- Yearly need: 100,000, one per walking toy.
- The part sits on the right end of the crankshaft. It drives the foreleg directly and the hind leg through a link.
- Datum: shaft axis and the body's middle plane; distances run outward.
- Steel shaft Ø3 with a flat 1 mm from its axis, facing rearward; it ends at 33 mm.
- The body's wall has a Ø6.5 bearing bore from 27.1 to 30 mm.
- Inside the wall, the sleeve of the head's eccentric sits on the shaft and ends at 26.4 mm. The crank keeps it from creeping outward.
- Foreleg: bore Ø5.3 from 35 to 39.6 mm, on a 3.5 mm throw, 6° above straight rearward.
- Link: a ring 2.1 mm thick, inner face at 30.45 mm, also on a 3.5 mm throw, a quarter turn from the leg's, pointing down. Its bore is still open.
- Neither leg nor link may slip off.
- Load: 65 mN m, and up to 40 N on leg or link when a paw is held.
- Greased at assembly, 66 rpm.

Two throws, a bearing journal and a keyed seat in one piece call for moulding. Acetal slides well in the plastic bores.

A Ø6.2 hub turns in the body's wall. It ends at 26.7 mm, 0.3 mm from the sleeve, and so keeps the sleeve in place. The shaft's seat copies the flat, with 0.08 mm of press, so the crank can only go on at the right angle. The seat is blind, and the shaft's end stops it.

The link runs on an eccentric. At a throw of 3.5 mm it has to be 13.4 mm across to leave 3.2 mm from the shaft's axis to its near edge, enough to cover the hub. Three pockets lighten its thick side. A 2 mm disc outside it keeps the link on.

The leg's pin is 5 mm across, with a screw hole for a flanged screw that holds the leg. The 40 N act 2.6 mm from its root: 104 N mm on 12 mm³, or 9 MPa.

The model, in build123d:

```python
"""Right crank. The result's origin is on the shaft's axis at the eccentric's inner face, 30.3 mm from the body's middle plane.
Outward is -z, and x points to the foreleg's pin, 6 degrees above straight rearward."""

import math
from functools import cache
from build123d import *

CRANK = (0, 63)
HIP = (75, 55)
THROW, ROCKER = 3.5, 16
SHAFT_D, SHAFT_FLAT, SHAFT_L, GRIP = 3, 1, 66, 0.08  # the flat, from the axis, clocks each piece; the press of plastic on steel
DRAFT = 1
LEAST = 0.7
LEAD = 0.5
PILOT = 1.75
ECCENTRIC_X, ECCENTRIC_T, ECCENTRIC_D, DISC_T, CRANK_HUB, CRANK_PIN = 30.3, 2.4, 13.4, 2, 6.2, 5
CRANK_BOSS_X = 39.6
PLAY = 0.3


def band(wheels, grow=0):
    """The face inside a band laid round circles (x, y, radius)."""
    wheels = [(Vector(x, y), r + grow) for x, y, r in wheels]
    pairs = list(zip(wheels, wheels[1:] + wheels[:1]))
    turns = [math.atan2((q - p).Y, (q - p).X) - math.acos((r - s) / (q - p).length) for (p, r), (q, s) in pairs]
    edges = []
    for k, ((p, r), (q, s)) in enumerate(pairs):
        wrap = (turns[k] - turns[k - 1]) % math.tau
        ways = [Vector(math.cos(a), math.sin(a)) for a in (turns[k] - wrap, turns[k] - wrap / 2, turns[k])]
        edges += [Edge.make_three_point_arc(*(p + way * r for way in ways)), Edge.make_line(p + ways[2] * r, q + ways[2] * s)]
    return Face(Wire(edges))


def prism(wheels, z0, z1, draft=DRAFT, grow=0):
    """An outline at z0, drawn to z1. It narrows on the way, or widens if the draft is negative."""
    high = abs(z1 - z0)
    if draft < 0:
        return prism(wheels, z1, z0, -draft, grow - high * math.tan(math.radians(draft)))
    face = band(wheels, grow)
    solid = Solid.extrude_taper(face, (0, 0, high), draft) if draft else Solid.extrude(face, (0, 0, high))
    return Pos(0, 0, z0) * (solid if z1 > z0 else solid.mirror(Plane.XY))


def peg(at, d, z0, z1, draft=0):
    """A round boss or hole that is d across at z0, with draft as for a prism."""
    high, base = abs(z1 - z0), Plane((at[0], at[1], z0), x_dir=(1, 0, 0), z_dir=(0, 0, z1 - z0))
    if not draft:
        return Solid.make_cylinder(d / 2, high, base)
    return Solid.make_cone(d / 2, d / 2 - high * math.tan(math.radians(draft)), high, base)


def pilot(at, mouth, end):
    return peg(at, PILOT, mouth, end, LEAST)


def cut(*solids):
    for solid in solids:
        add(solid, mode=Mode.SUBTRACT)


def lead_in(at, d, z, way, size=LEAD):
    """The chamfer at the mouth of a hole that runs from z the given way."""
    return peg(at, d + 2 * size, z, z + way * size, 45)


def flatted(z0, z1, turn=0, grow=0):
    """The crankshaft's section, with its flat toward turn."""
    return peg(O, SHAFT_D + grow, z0, z1) - Rot(0, 0, turn) * span(x0=SHAFT_FLAT + grow / 2)


def shaft_bore(z0, z1, turn=0, lead=LEAD):
    """The press seat on the crankshaft, with a lead-in at z0."""
    way, mouth = math.copysign(1, z1 - z0), SHAFT_FLAT - GRIP / 2 + lead
    cut(flatted(z0, z1, turn, -GRIP), lead_in(O, SHAFT_D - GRIP, z0, way, lead) - Rot(0, 0, turn) * span(x0=mouth))
    ramp = Rot(0, 0, turn) * Pos(mouth, 0, z0) * Rot(0, -way * 45, 0) * span(-lead, 0, -1, 1, *sorted((0, way * 2 * lead)))
    cut(ramp)


def slope(way):
    return math.degrees(math.atan2(way.Y, way.X))


O = (0, 0)
LINK_END = (HIP[0], HIP[1] + ROCKER)
CRANK_TURN = slope(Vector(LINK_END) - Vector(CRANK))


def span(x0=-200, x1=200, y0=-200, y1=200, z0=-200, z1=250):
    """The room between planes."""
    return Solid.make_box(x1 - x0, y1 - y0, z1 - z0, Plane((x0, y0, z0)))


@cache
def crank(side):
    """The pin carries the foreleg; the eccentric, a quarter turn on, carries the link to the hind leg. The flat in the bore
    sets left and right crank half a turn apart, and the shaft's end is its stop."""
    pin, centre, disc, top = (THROW, 0), (0, -THROW), ECCENTRIC_T + DISC_T, CRANK_BOSS_X + PLAY - ECCENTRIC_X
    with BuildPart() as part:
        add(peg(O, CRANK_HUB, -3.6, 0))
        chamfer(part.edges().sort_by(Axis.Z)[0], 0.4)
        add(peg(centre, ECCENTRIC_D, 0, ECCENTRIC_T))
        add(prism(((*centre, ECCENTRIC_D / 2 + 1), (*pin, 3.8)), ECCENTRIC_T, disc, 0))
        add(peg(pin, CRANK_PIN, disc, top, LEAST))
        chamfer(part.edges().sort_by(Axis.Z)[-1], 0.3)
        cut(peg((0, -7), 3.8, 0, ECCENTRIC_T), *(peg((way * 4.1, -4), 2.6, 0, ECCENTRIC_T) for way in (1, -1)))
        cut(pilot(pin, top, top - 5.6))
        shaft_bore(-3.6, SHAFT_L / 2 - ECCENTRIC_X, -crank_turn(side), 0.4)
    return part.part


def crank_turn(side):
    return CRANK_TURN + 90 + side * 90


part = crank(-1)
side = -1

result = part if side > 0 else mirror(part, Plane.XY)
```
